Under the middle of a patrol robot, two leaf springs meet end to end beneath a solid bar, and this part clamps both roots up against it. From the joint's centre, with x across the robot, six M8 screws stand at x = −17, 0 and 17 and y = ±22.5 mm. Four 12 mm dowels at x = ±35, y = ±22.5 mm are driven up from below after the screws are tight. Each leaf is 100 mm wide, and at full bounce its root pulls on its three screws with about 4 kN apiece. The place is the robot's lowest, so speed humps pass close under it: nothing may reach more than 40 mm below the leaves, and the screw heads, 8 mm high, must not be what strikes. Fifty are needed a year, exposed to road spray.

The part has two jobs: to spread six screw heads over the leaves, and to take a scrape before the heads do. A hat section does both in one piece of 3.04 mm S235, laser cut, bent four times and zinc plated.

The web lies flat under both leaves and is as wide as they are, 100 mm. Its legs and feet reach 24.7 mm below the leaves, inside the 40 mm allowed. The heads end 11 mm below the leaves, so the feet stand 13.6 mm lower and touch an obstacle first. The legs also stiffen the web along each row of screws.

They lean out by about 20°, which clears the die when the second bend of each side is made. Screw holes are 9 mm. The dowel holes are 14 mm, so that the 12 mm dowels pass through and can be driven last.

The model, in build123d:

```python
"""Centre clamp. z is up, and z = 0 is the underside of the web, 3.04 below the leaves."""

import math
from build123d import *

SHEET = 3.04
PLATE = 6.35
CLEAR = {3: 3.4, 4: 4.5, 5: 5.5, 6: 6.6, 8: 9}
P = 45
H = P / 2
ACCESS_D = 14
SILL_Z = 170.5
SILL_BOTTOM = SILL_Z - H
LEAF_T = PLATE
LEAF_W = 100
ROOT_SCREWS_X = (-17, 0, 17)
DOWEL_X = 35
LEAF_Z = SILL_BOTTOM - LEAF_T
GROUND_CLEARANCE = 117
HAT_WEB, HAT_FOOT, HAT_SPAN = 82, 98, 127  # its legs lean to clear the die
HAT_DROP = LEAF_Z - SHEET - GROUND_CLEARANCE
Z = Vector(0, 0, 1)


def bent_section(path, t, radius, plane):
    """Bent sheet seen on edge: the path is the middle of the sheet, and each corner a bend of that inside radius."""
    points = [Vector(*p) for p in path]
    ways = [(b - a).normalized() for a, b in zip(points, points[1:])]
    lefts = [Z.cross(w) for w in ways]
    mitres = [lefts[0], *((a + b) / (1 + a.dot(b)) for a, b in zip(lefts, lefts[1:])), lefts[-1]]
    with BuildSketch(plane) as section:
        with BuildLine():
            Polyline(*[p + m * t / 2 for p, m in zip(points, mitres)], *[p - m * t / 2 for p, m in zip(points, mitres)][::-1], close=True)
        make_face()
        for p, m, a, b in zip(points[1:-1], mitres[1:-1], ways, ways[1:]):
            inward = m * math.copysign(t / 2, a.cross(b).Z)
            fillet(section.vertices().sort_by_distance(p + inward)[0], radius)
            fillet(section.vertices().sort_by_distance(p - inward)[0], radius + t)
    return section.sketch


ROOT_SCREWS = [(x, y) for x in ROOT_SCREWS_X for y in (-H, H)]
ROOT_DOWELS = [(x, y) for x in (-DOWEL_X, DOWEL_X) for y in (-H, H)]
HAT_PATH = [(-HAT_SPAN / 2, -HAT_DROP), (-HAT_FOOT / 2, -HAT_DROP), (-HAT_WEB / 2, 0), (HAT_WEB / 2, 0), (HAT_FOOT / 2, -HAT_DROP), (HAT_SPAN / 2, -HAT_DROP)]
HAT_HOLES = [(ROOT_SCREWS, CLEAR[8]), (ROOT_DOWELS, ACCESS_D)]  # the dowels are driven last, when the screws have drawn the leaves up against the bar

with BuildPart() as hat:
    extrude(bent_section([(y, z + SHEET / 2) for y, z in HAT_PATH], SHEET, SHEET, Plane.YZ), LEAF_W / 2, both=True)
    for points, d in HAT_HOLES:
        with Locations(*points):
            Hole(d / 2)

result = hat.part
```
